- It holds the three planets of a wheel hub's output stage still, and passes their reaction to the fork. Peak: 166 N m, either way.
- Datum: the inner face of the fork's outer leg; distances run inward.
- An arm, 8 mm thick, lies against the leg and has a 22 mm hexagon hole.
- The wheel turns on a 25 mm bearing from 17 to 29 mm, with a 1 mm shim behind it, and a lip seal for a 25 mm shaft from 10 to 15 mm.
- Planet pins have 7 mm shanks on a 90 mm circle. Spacers on them end at 38.5 mm.
- The wheel's cover turns at 29 mm.
- An axle passes through. It is 16 mm with 12 mm flats up to 32.8 mm, then 17 mm round with an O-ring at 35 to 37 mm. It must not turn in this part.
- Splash outside, grease inside. 600 a year.

One piece from the planets to the arm avoids a joint in the torque's path. It is turned from 42CrMo4. A disc of 108 mm, 7 mm thick, starts at the spacers and stays 2.5 mm off the turning cover. Three reamed holes take the pins, each loaded with 166 / 3 / 0.045 = 1,230 N. Three holes of 24 mm lie between them.

From the disc a hub of 25 mm runs out through bearing and seal, with a 31 mm shoulder for the shim. Its last 8.3 mm are milled to a 22 mm hexagon, whose corners are trimmed by the 25 mm round, so the bearing slides over it. The seal's lip is narrower than 25 mm, and would be cut by the sharp step of 1.5 mm where each flat ends. So the seal is pressed into the cover last, from outside, over a thin sleeve that covers the hexagon and is then drawn off. Taken as a 22 mm tube with a 16 mm bore, the hexagon sees about 110 MPa in shear.

The bore is broached to the axle's flats, with 0.06 mm of play. Its inner 6 mm stay round, with a chamfered mouth, for the O-ring. Zinc plating protects the outer end.

CAD program (FreeCAD, mm):

```python
"""Second carrier. Its long hub carries the outer bearing and seal, keys the axle, and ends in the torque arm's hexagon.

The inner face of the fork's outer leg is at z = 80, and z grows outward: a distance in the brief is 80 - z.
"""

import math
import FreeCAD as App
import Part
from FreeCAD import Vector

FORK_GAP = 160
ARM_T = 8
ARM_HEX = 22
MODULE = 1
SUN_TEETH = 28
PLANET_TEETH = 62
FACE = 10
ORBIT = MODULE * (SUN_TEETH + PLANET_TEETH) / 2
STAGE = (-6.5, 30)  # where the planets of each stage begin
SHELL_BEARING_Z = 51
AXLE_D = 16
AXLE_FLATS = 12
CARRIER_D = 108
CARRIER_T = 7
CARRIER_GAP = 1.5
CARRIER_Z = tuple(z + FACE + CARRIER_GAP for z in STAGE)
FLOAT_SHIM = 1
AXLE_SEALED = 47.5
PIN_D = 7
CARRIER_MOUTH = [(8.8, CARRIER_Z[1]), (8.52, CARRIER_Z[1] + 0.8), (8.52, AXLE_SEALED), (0, AXLE_SEALED)]
SECOND_CARRIER = [CARRIER_MOUTH[0], (CARRIER_D / 2, CARRIER_Z[1]), (CARRIER_D / 2, CARRIER_Z[1] + CARRIER_T), (15.5, CARRIER_Z[1] + CARRIER_T), (15.5, SHELL_BEARING_Z - FLOAT_SHIM), (12.5, SHELL_BEARING_Z - FLOAT_SHIM),
                  (12.5, 79), (12, FORK_GAP / 2), (0, FORK_GAP / 2)]
CARRIER_HOLE, CARRIER_HOLE_R = 24, 36


def discs(points, d, height):
    return [Part.makeCylinder(d / 2, height, Vector(x, y, 0)) for x, y in points]


def polar(r, angle):
    return r * math.cos(math.radians(angle)), r * math.sin(math.radians(angle))


def circle_of(d, count, start=0):
    return [polar(d / 2, start + k * 360 / count) for k in range(count)]


def hexagon(across, z, height):
    points = [Vector(x, y, z) for x, y in circle_of(across / math.cos(math.radians(30)), 6)]
    return Part.Face(Part.makePolygon(points + points[:1])).extrude(Vector(0, 0, height))


def turned(points):
    profile = Part.Face(Part.makePolygon([Vector(r, 0, z) for r, z in points + points[:1]]))
    # the seam lies at the middle of a flat of the hexagon, clear of the holes
    profile.rotate(Vector(0, 0, 0), Vector(0, 0, 1), 30)
    return profile.revolve(Vector(0, 0, 0), Vector(0, 0, 1), 360)


def flats(d, across, height):
    """A round of diameter d with two flats that face x."""
    return Part.makeCylinder(d / 2, height).common(Part.makeBox(across, 2 * d, height, Vector(-across / 2, -d, 0)))


PINS = circle_of(2 * ORBIT, 3)
CARRIER_HOLES = circle_of(2 * CARRIER_HOLE_R, 3, 60)
CARRIER_BORE, HEX_L = (AXLE_D + 0.06, AXLE_FLATS + 0.06), ARM_T + 0.3

carrier = turned(SECOND_CARRIER + CARRIER_MOUTH[:0:-1])
hex_z = FORK_GAP / 2 - HEX_L
around_hex = Part.makeCylinder(ARM_HEX, HEX_L, Vector(0, 0, hex_z)).cut(hexagon(ARM_HEX, hex_z, HEX_L))
carrier = carrier.cut(around_hex)
carrier = carrier.cut(discs(PINS, PIN_D, FORK_GAP / 2) + discs(CARRIER_HOLES, CARRIER_HOLE, FORK_GAP / 2) + [flats(*CARRIER_BORE, FORK_GAP / 2)])

result = carrier
Part.show(result)
```
